- Shell of a heating mantle; 1,500 a year. Heights from bench, radii from flask axis, angles anticlockwise from front; mm.
- Flask, 226 across, enters from above. Heater, 275 across, top at 198, outside near 140 °C, enters from below; air rises round it.
- Rods, 12 to 12.7, at ±60° and 180°, pressed by 1,000 N. Rivets, 3.2, hold clamp outside and 2 mm steel plate behind groove, which backs the wall and carries the heater: ±15 across, 15.5 below and 24.5 above height 89.
- Front panel leans 24°, centre at radius 170.5, height 76. Label 104 x 59, narrowing to 94 at top. From centre: M10 bush (20, 1); lamps, 10, (-37, 15), (-17, 15); M3 (3, -25), (37, -25), (-3, 25).
- Switch, left: 11 x 30, 153.5 forward, height 63.
- At 120°, height 67: inlet 27.5 x 32, 20 right, M3 ±20; limiter, reset pin 28 left, M4 ±14 vertically.
- Base: M4 at height 38.5, ±20 beside each rod, one in front, two 151 forward.
- Wiped with ethanol.

The shell is wide, thin and full of openings, and 1,500 a year suits a one-sided tool. I vacuum form it from 5 mm flame-retardant polypropylene sheet over a raised tool, then rout and drill it. With 50 mm of sheet clear all round, forming stretches it to about 1.8 times its area, so the wall averages 2.8 mm; it is drawn as 2.5, since the sides thin most. Polypropylene stands ethanol, and heat up to about 100 °C. The heater's outside is hotter, so the air round it must keep the shell below that: shoulder and rim are still to be measured at full heat.

Everything must leave the tool upward, so the drum leans in 4°, the skirt 2° and the rod grooves 1°. The top is formed shut and a 236 mm mouth is routed out, which leaves 5 mm round the largest flask. The rim turns in over the heater, and air leaves beneath it.

Each rod gets a flat pad, 65 mm wide at its foot, with a vee groove. Its 35° flanks centre both rod sizes. A sloping pod carries the panel, and a recess with 0.6 mm of play locates the label. A flat boss at 120° takes inlet and limiter. The base's M4 screws get 5 mm holes, so a formed part's scatter can be taken up.

CAD program (build123d, mm):

```python
"""Case."""

from functools import cache
from math import cos, radians, tan
from build123d import *

WALL = 2.5
SKIRT_Z, SKIRT_R, SKIRT_DRAFT = 30, 157.5, 2
STEP_Z, STEP_H = 45, 4
DRUM_R, DRUM_DRAFT, SHOULDER_Z = 155.5, 4, 197
CROWN_R, CROWN_Z, MOUTH_R = 122, 203, 118
DISH_R, DISH_Z = 112, 197  # formed shut, then routed out
DRUM_BLEND, TOP_R, EDGE_R, ROOT_R, SIDE_DRAFT = 6, 5, 4, 1.5, 4.5
PAD_ANGLES = (-60, 60, 180)
PAD_R, PAD_W, PAD_TOP = 166, 65, 136
GROOVE_R, GROOVE_DRAFT, GROOVE_FLANK, GROOVE_BLEND = 160.5, 1, 35, 3  # seats a laboratory rod of 12 to 12.7
POD_W, POD_TOP, POD_SLOPE = 123, 112, 24
PANEL_R, PANEL_Z, RECESS, RECESS_PLAY, RECESS_RUN_OUT = 170.5, 76, 1.5, 0.6, 70  # the recess's top runs out flat enough to leave the tool
BOSS_ANGLE, BOSS_R, BOSS_W, BOSS_TOP = 120, 172, 108, 94  # for the mains inlet and the cut-out
INLET_AT, CUTOUT_AT = (20, 37), (-28, 37)
SCREW_Y, PAD_SCREW_X, CHEEK_SCREW_X = 8.5, 20, 151
CLEAR_3, CLEAR_4, SINK_3, SKIRT_HOLE = 3.4, 4.5, 6.8, 5
BRACKET_Y = 59
CHANNEL_W = 14
RIVET_X = 15
RIVET_YS = (-15.5, 24.5)
RIVET_HOLE = 3.3
RIVET_SPOTS = [(side * RIVET_X, y) for side in (-1, 1) for y in RIVET_YS]
FASCIA_W, FASCIA_TOP_W, FASCIA_H, FASCIA_T = 104, 94, 59, 0.5
LAMP_SPOTS = ((-37, 15), (-17, 15))
LAMP_HOLE = 10
DIAL = (20, 1)
POT_HOLE = 10.3
ROCKER_AT = (153.5, 33.5)
ROCKER_CUT = (11, 30)
CUT_R = 1.5
INLET_CUT = (27.5, 32)
INLET_SCREW_X = 20
CUTOUT_SCREW_Y = 14
RESET_HOLE = 6
SINK_Y = -26
SINK_HOLES = [(side * 17, SINK_Y) for side in (-1, 1)]
BOARD_HOLES = SINK_HOLES + [(23, 24)]


def slope(angle):
    return tan(radians(angle))


def facing(angle, r, z, lean):
    """A place on a wall that leans in by lean: x across, y up the wall, z out of it."""
    return Rot(0, 0, angle) * Pos(0, -r, z) * Rot(90 - lean, 0, 0)


POD_FACE_R = PANEL_R + (RECESS - FASCIA_T) / cos(radians(POD_SLOPE))
POD_R = POD_FACE_R + (PANEL_Z - STEP_Z) * slope(POD_SLOPE) + (STEP_Z - SKIRT_Z) * slope(SKIRT_DRAFT)
PADS = [facing(a, PAD_R, SKIRT_Z, SKIRT_DRAFT) for a in PAD_ANGLES]
CHEEKS = {side: facing(90 * side, POD_W / 2, SKIRT_Z, SIDE_DRAFT) for side in (-1, 1)}
PAD_SCREWS = [pad * Pos(side * PAD_SCREW_X, SCREW_Y) for pad in PADS for side in (-1, 1)]
POD_SCREWS = [facing(0, POD_R, SKIRT_Z, SKIRT_DRAFT) * Pos(0, SCREW_Y)]
POD_SCREWS += [cheek * Pos(-side * CHEEK_SCREW_X, SCREW_Y) for side, cheek in CHEEKS.items()]
BRACKETS = [pad * Pos(0, BRACKET_Y) for pad in PADS]
PAD_RIVETS = [bracket * Pos(spot) for bracket in BRACKETS for spot in RIVET_SPOTS]
PANEL = facing(0, PANEL_R, PANEL_Z, POD_SLOPE)
RECESS_FLOOR = PANEL * Pos(0, 0, -FASCIA_T)
LAMPS = [PANEL * Pos(spot) for spot in LAMP_SPOTS]
SPINDLE = PANEL * Pos(DIAL)
BOARD_SCREWS = [RECESS_FLOOR * Pos(DIAL) * Pos(-x, y) for x, y in BOARD_HOLES]
ROCKER = CHEEKS[-1] * Pos(ROCKER_AT)
INLET, CUTOUT = (facing(BOSS_ANGLE, BOSS_R, SKIRT_Z, SKIRT_DRAFT) * Pos(spot) for spot in (INLET_AT, CUTOUT_AT))
INLET_SCREWS = [INLET * Pos(side * INLET_SCREW_X, 0) for side in (-1, 1)]
CUTOUT_SCREWS = [CUTOUT * Pos(0, side * CUTOUT_SCREW_Y) for side in (-1, 1)]
CASE_HOLES = [(SKIRT_HOLE, PAD_SCREWS + POD_SCREWS), (RIVET_HOLE, PAD_RIVETS), (CLEAR_3, INLET_SCREWS), (POT_HOLE, [SPINDLE]), (LAMP_HOLE, LAMPS),
              (CLEAR_4, CUTOUT_SCREWS), (RESET_HOLE, [CUTOUT])]


def mirrored(half):
    """A closed outline from its right half."""
    return half + [(-x, y) for x, y in reversed(half) if x]


def fascia_outline(taller=0):
    top_w = FASCIA_TOP_W - taller * (FASCIA_W - FASCIA_TOP_W) / FASCIA_H
    return mirrored([(FASCIA_W / 2, -FASCIA_H / 2), (top_w / 2, FASCIA_H / 2 + taller)])


def turned(half, blend, inset):
    """A round form from its outline, with blended corners, set in by inset."""
    with BuildPart() as form:
        with BuildSketch(Plane.XZ) as section:
            Polygon(*mirrored(half), align=None)
            fillet(section.vertices(), blend)
            offset(amount=-inset)
            split(bisect_by=Plane.YZ)
        revolve(axis=Axis.Z)
    return form.part


def lobe(side, front, blend, inset, groove=None):
    """A pad or pod toward -y, from its side outline (radius, z) and front outline (half width, z)."""
    with BuildPart() as form:
        with BuildSketch(Plane.YZ) as outline:
            Polygon(*[(-r, z) for r, z in side], (-MOUTH_R, side[-1][1]), (-MOUTH_R, side[0][1]), align=None)
            fillet([v for v in outline.vertices() if v.X < -MOUTH_R - 1 and abs(v.Y - side[0][1]) > 1], blend)
            offset(amount=-inset)
        extrude(amount=POD_W, both=True)
        with BuildSketch(Plane.XZ):
            Polygon(*mirrored(front), align=None)
            offset(amount=-inset)
        extrude(amount=2 * POD_R, both=True, mode=Mode.INTERSECT)
        edges = form.edges().filter_by_position(Axis.Y, -2 * POD_R, -MOUTH_R - 2 * WALL)
        fillet([e for e in edges if abs(e.center().X) > 1 and abs(e.center().Z - side[0][1]) > 2 * WALL], EDGE_R - inset)
        if groove:
            with BuildSketch(Plane(groove * Pos(0, 0, -inset / cos(radians(GROOVE_FLANK))) * Rot(90, 0, 0))) as vee:
                Polygon(*mirrored([(0, 0), (CHANNEL_W, CHANNEL_W * slope(GROOVE_FLANK))]), align=None)
                fillet(vee.vertices().sort_by(Axis.Y)[0], GROOVE_BLEND + inset)
            plain = form.part
            cutter = extrude(amount=PAD_TOP, both=True, mode=Mode.SUBTRACT)
            lips = new_edges(plain, cutter, combined=form.part).filter_by_position(Axis.X, -CHANNEL_W, CHANNEL_W)
            fillet([e for e in lips if abs(e.center().Z - side[0][1]) > 2 * WALL], EDGE_R - inset)
    return form.part


def blended(drum, lobes, inset, low, high):
    """The drum with its lobes, their roots blended between two heights."""
    with BuildPart() as form:
        add(drum)
        for angle, shape in lobes:
            plain, placed = form.part, Rot(0, 0, angle) * shape
            add(placed)
            fillet(new_edges(plain, placed, combined=form.part).filter_by_position(Axis.Z, low, high), ROOT_R + inset)
    return form.part


@cache
def case_form(inset):
    """The case as a solid that runs on below the skirt: its outside, or at inset WALL the forming tool."""
    def wall(r, top):
        return [(r - (z - SKIRT_Z) * slope(SKIRT_DRAFT), z) for z in (0, top)]

    def cheeks(width):
        return [(width / 2 - (z - SKIRT_Z) * slope(SIDE_DRAFT), z) for z in (0, CROWN_Z)]

    shoulder_r = DRUM_R - (SHOULDER_Z - STEP_Z - STEP_H) * slope(DRUM_DRAFT)
    drum = turned([wall(SKIRT_R, -SKIRT_Z)[1], wall(SKIRT_R, STEP_Z)[1], (DRUM_R, STEP_Z + STEP_H),
                   (shoulder_r, SHOULDER_Z), (CROWN_R, CROWN_Z), (DISH_R, DISH_Z)], DRUM_BLEND, inset)
    pad = lobe(wall(PAD_R, PAD_TOP), cheeks(PAD_W), TOP_R, inset, facing(0, GROOVE_R, SKIRT_Z, GROOVE_DRAFT))
    pod = lobe(wall(POD_R, STEP_Z) + [(POD_FACE_R - (POD_TOP - PANEL_Z) * slope(POD_SLOPE), POD_TOP)], cheeks(POD_W), TOP_R, inset)
    boss = lobe(wall(BOSS_R, BOSS_TOP), cheeks(BOSS_W), TOP_R, inset)
    with BuildPart() as form:
        add(blended(drum, [(0, pod), (BOSS_ANGLE, boss)] + [(a, pad) for a in PAD_ANGLES], inset, 2 * WALL, CROWN_Z))
        for rise in (0, RECESS + 0.1):
            with BuildSketch(Plane(RECESS_FLOOR).offset(rise - inset)):
                Polygon(*fascia_outline(rise * (slope(RECESS_RUN_OUT) - 1)), align=None)
                offset(amount=RECESS_PLAY + inset * slope(45 / 2) + rise)
        loft(ruled=True, mode=Mode.SUBTRACT)
    return form.part


with BuildPart() as case:
    add(case_form(0))
    split(bisect_by=Plane.XY.offset(SKIRT_Z))
    add(case_form(WALL), mode=Mode.SUBTRACT)
    Cylinder(MOUTH_R, 2 * CROWN_Z, mode=Mode.SUBTRACT)
    for place, size in ((ROCKER, ROCKER_CUT), (INLET, INLET_CUT)):
        with BuildSketch(Plane(place)):
            RectangleRounded(*size, CUT_R)
        extrude(amount=WALL + 0.5, both=True, mode=Mode.SUBTRACT)
    for d, places in CASE_HOLES:
        with Locations(*places):
            Hole(d / 2, WALL + 1)
    with Locations(*BOARD_SCREWS):
        CounterSinkHole(CLEAR_3 / 2, SINK_3 / 2, WALL + 1, 90)

result = case.part
```
